A robot's deck has a drip pan for spilled drinks and medicines. This part leads the liquid from the pan's drain hole into a tube that runs down toward the floor.

Datum: the pan's flat underside, at the centre of the hole.

- The pan is 4 mm ABS with a 9 mm hole.
- The tube stands upright under the hole. Its bore is 17 mm and its top edge lies 8 mm below the datum.
- Pan and tube belong to different assemblies. The pan comes down from above with this part already on it, and nobody can see the two meet. They may be 2 mm off centre.
- The outlet must end at least 5 mm inside the tube, so that drops do not run down its outside.
- No leak at the pan. 400 a year.

Since the pan is ABS, I make the spout of ABS too, so that one solvent or adhesive bonds both. It is round throughout, and at 400 a year turning from bar needs no mould.

A flange 22 mm across and 3 mm thick gives about 316 mm² of bond round the hole, and seals it. The 9 mm bore continues the pan's hole without a step that would hold liquid.

The spout is 12 mm outside, which leaves a 1.5 mm wall. In the 17 mm tube it has 2.5 mm of play all round, more than the 2 mm by which the parts can miss. It ends 18 mm below the pan, so it dips 10 mm into the tube. A 0.8 mm chamfer at its tip helps it in when the pan is lowered blind.

The model, in build123d:

```python
"""Drain spout. Bonded under the drip pan, it dips into the drain tube as the pan comes down"""

from build123d import *

DRAIN_BORE = 9


def section(points, base=0):
    """Half section for a revolve about z, from corners (radius, height) or (radius, height, chamfer); base is the height of the piece's origin."""
    corners = []
    for before, corner, after in zip(points[-1:] + points[:-1], points, points[1:] + points[:1]):
        here = Vector(corner[:2])
        corners += [here + (Vector(p[:2]) - here).normalized() * corner[2] for p in (before, after)] if len(corner) > 2 else [here]
    with BuildSketch(Plane.XZ) as half:
        Polygon(*[(p.X, p.Y - base) for p in corners], align=None)
    return half.sketch


with BuildPart() as spout:
    revolve(section([(DRAIN_BORE / 2, 0), (11, 0), (11, -3), (6, -3), (6, -18, 0.8), (DRAIN_BORE / 2, -18)]))

result = spout.part
```
